In the dry pod of a pool robot each pump motor hangs under the lid from a small carrier. From the motor's axis, the motor offers a face 36 mm across, a pilot 11.9 mm across and 4 mm high, and two M3 holes 25 mm apart on the y axis; the lid offers three 6.5 mm bosses for 2.9 mm screws at radius 23 mm, at 60, 180 and 300°. The pilot must reach on into a close bore in the lid, and that bore alone may centre the motor. Walls and ribs stand 22 mm off at 0°, 28 mm off at 180° and 25.8 mm off on both sides. Motor and rotor weigh 137 g, with 0.09 N m at peak; 100,000 carriers are needed a year.

If the screws located the motor, their position errors would push the shaft off the seals' centre. So the plate floats: its three outer holes are 3.6 mm for 2.9 mm screws, which gives 0.35 mm each way until the pilot has found its bore and the screws are tightened.

The load is small, 0.09/0.023/3 = 1.3 N of torque reaction at each screw, so thin sheet will do. At 1.5 mm thick it leaves 2.5 mm of pilot to enter the bore. Galvanised steel is enough in a dry pod.

The shape is a disc of 37 mm with three ears 8.6 mm wide, which fit between the ribs and leave the side next to the wall free. The corners beside the ears are rounded by 2 mm. One stroke of a compound die cuts holes and outline together, so they stay in line.

CAD program (FreeCAD, mm):

```python
"""Motor plate. One for each motor. It floats on its screws until the motor's pilot has found the seals' bore."""

import math

import FreeCAD as App
import Part
from FreeCAD import Vector

CLEAR_D = 3.2
MOTOR_PILOT_D = 11.9
MOTOR_PCD = 25
PLATE_T = 1.5
PLATE_R = 18.5
PLATE_SCREW_R = 23
PLATE_EAR_W = 8.6
PLATE_HOLE_D = 3.6
PLATE_ANGLES = (60, 180, 300)
FILLET_R = 2


def polar(radius, degrees, z=0):
    a = math.radians(degrees)
    return Vector(radius * math.cos(a), radius * math.sin(a), z)


def flip(p):
    return Vector(p.x, -p.y, p.z)


# One ear along +x, with the fillets at its root and the rim up to the next ear
half_w = PLATE_EAR_W / 2
root_angle = math.degrees(math.asin((half_w + FILLET_R) / (PLATE_R + FILLET_R)))
center = polar(PLATE_R + FILLET_R, root_angle)
rim = polar(PLATE_R, root_angle)
side = Vector(center.x, half_w, 0)
middle = center + ((rim - center) + (side - center)).normalize() * FILLET_R
tip = Vector(PLATE_SCREW_R, half_w, 0)

ear = [
    Part.Arc(flip(rim), flip(middle), flip(side)).toShape(),
    Part.LineSegment(flip(side), flip(tip)).toShape(),
    Part.Arc(flip(tip), Vector(PLATE_SCREW_R + half_w, 0, 0), tip).toShape(),
    Part.LineSegment(tip, side).toShape(),
    Part.Arc(side, middle, rim).toShape(),
    Part.Arc(rim, polar(PLATE_R, 60), polar(PLATE_R, 120 - root_angle)).toShape(),
]
outline = [e.rotated(Vector(0, 0, 0), Vector(0, 0, 1), angle) for angle in PLATE_ANGLES for e in ear]
plate = Part.Face(Part.Wire(outline)).extrude(Vector(0, 0, PLATE_T))

holes = [Part.makeCylinder(MOTOR_PILOT_D / 2 + 0.1, PLATE_T + 2, Vector(0, 0, -1))]
for y in (-MOTOR_PCD / 2, MOTOR_PCD / 2):
    holes.append(Part.makeCylinder(CLEAR_D / 2 + 0.1, PLATE_T + 2, Vector(0, y, -1)))
for angle in PLATE_ANGLES:
    holes.append(Part.makeCylinder(PLATE_HOLE_D / 2, PLATE_T + 2, polar(PLATE_SCREW_R, angle, -1)))

result = plate.cut(holes)
Part.show(result)
```
